The upper shell of a wired hand remote, held by patients and wiped daily. Heights are from the remote's underside, x and y from its centre.

- Lower shell: 146 x 48 mm, corner radius 11, rim at 12 mm. A lip 143.5 x 45.5 mm rises 2 mm above it.
- Circuit board: upper face at 19.6 mm, to be held down at x = -33 and 43, y = ±14. There 2.9 mm tapping screws come up from below to 27.6 mm.
- Rubber keypad: mat top at 27.8 mm. Six 9 mm keys at x = -4, 10 and 24, y = ±10, rise to 31.5 mm and must stand proud.
- Nine lamps at x = -18, 3.4 mm apart across the remote, must be visible.
- Stop button: M12 thread at x = -54, y = 0.
- Cable grommet: 7 mm groove at the +x end, centred at 12 mm height.
- 1,500 a year.

Bosses, holes and a rounded grip in one piece call for moulding, and ABS is tough and easy to mould. The wall is 2.2 mm, from the mat's top at 27.8 to the outside at 30 mm, so the keys stand 1.5 mm proud. The sides have 3 degrees of draft, which also eases the grip.

Four 6 mm bosses reach down to the board and clamp it. Their tapered pilots, about 2.3 to 2.4 mm wide, give the screws 8 mm of thread. The rim ends at 12.3 mm, 0.3 mm above the lower shell's, so the screws close on the board and not on the rims.

Inside the rim a 2 mm rebate takes the lip with 0.15 mm of play per side. That keeps the halves in line.

Key holes are 9.6 mm, leaving 0.3 mm round each key. The lamps shine through 1.8 mm holes, the stop button sits in a 12.2 mm hole, and a half-round cut at the end holds the grommet.

The part in build123d (millimetres):

```python
"""Remote top."""

from build123d import *

SIDES = (-1, 1)  # near, far
BOARD_T = 1.6
REMOTE = (146, 48, 30)
REMOTE_R = 11
REMOTE_WALL = 2.2
REMOTE_DRAFT = 3
REMOTE_SPLIT = 12
REMOTE_GAP = 0.3
REMOTE_LIP = 2
REMOTE_INLET = 7
KEY_BOARD_X = 5
KEY_BOARD_Z = 18
REMOTE_POSTS = [(KEY_BOARD_X + a * 38, b * 14) for a in SIDES for b in SIDES]
KEYS, KEY_D = [(x, side * 10) for x in (-4, 10, 24) for side in SIDES], 9
LAMPS = [(-18, 3.4 * n) for n in range(-4, 5)]
STOP_BUTTON_X = -54
LOW = (Align.CENTER, Align.CENTER, Align.MIN)
CEILING = REMOTE[2] - REMOTE_WALL


def remote_body(rim, crown, inset=0):
    """The drafted body of a shell from its rim to its crown, or with an inset the room inside it."""
    way = 1 if crown > rim else -1
    with BuildPart() as body:
        with BuildSketch(Plane.XY.offset(rim)):
            RectangleRounded(REMOTE[0] - 2 * inset, REMOTE[1] - 2 * inset, REMOTE_R - inset)
        extrude(amount=abs(crown - rim) - inset, dir=(0, 0, way), taper=REMOTE_DRAFT)
        fillet(body.faces().sort_by(Axis.Z)[::way][-1].edges(), 4 - inset)
    return body.part


def upper_outside():
    return remote_body(REMOTE_SPLIT + REMOTE_GAP, REMOTE[2])


def inlet():
    return Solid.make_cylinder(REMOTE_INLET / 2, 8, Plane.YZ.offset(REMOTE[0] / 2 - 5).shift_origin((REMOTE[0] / 2 - 5, 0, REMOTE_SPLIT)))


def roots(shell, level):
    """The edges where a shell's posts stand on its wall."""
    return [edge for edge in shell.edges().filter_by(GeomType.CIRCLE) if edge.is_closed and abs(edge.arc_center.Z - level) < 0.01]


rim, seat = REMOTE_SPLIT + REMOTE_GAP, KEY_BOARD_Z + BOARD_T
skin, room = upper_outside(), remote_body(rim, REMOTE[2], REMOTE_WALL)
with BuildPart() as top:
    add(skin)
    add(room, mode=Mode.SUBTRACT)
    with BuildSketch(Plane.XY.offset(rim)):  # rebate for the lip
        RectangleRounded(REMOTE[0] - 2.2, REMOTE[1] - 2.2, REMOTE_R - 1.1)
    extrude(amount=REMOTE_LIP, mode=Mode.SUBTRACT)
    with Locations(*[(x, y, seat) for x, y in REMOTE_POSTS]):
        Cone(2.85, 3, CEILING - seat + 0.5, align=LOW)
    fillet(roots(top, CEILING), 0.6)
    with Locations(*[(x, y, seat) for x, y in REMOTE_POSTS]):
        Cone(1.22, 1.13, CEILING - seat + 0.6, align=LOW, mode=Mode.SUBTRACT)
    with BuildSketch(Plane.XY.offset(CEILING)):
        with Locations(*KEYS):
            Circle(KEY_D / 2 + 0.3)
        with Locations(*LAMPS):
            Circle(1.8 / 2)
        with Locations((STOP_BUTTON_X, 0)):
            Circle(12.2 / 2)
    extrude(amount=REMOTE_WALL, mode=Mode.SUBTRACT)
    add(inlet(), mode=Mode.SUBTRACT)

result = top.part
```
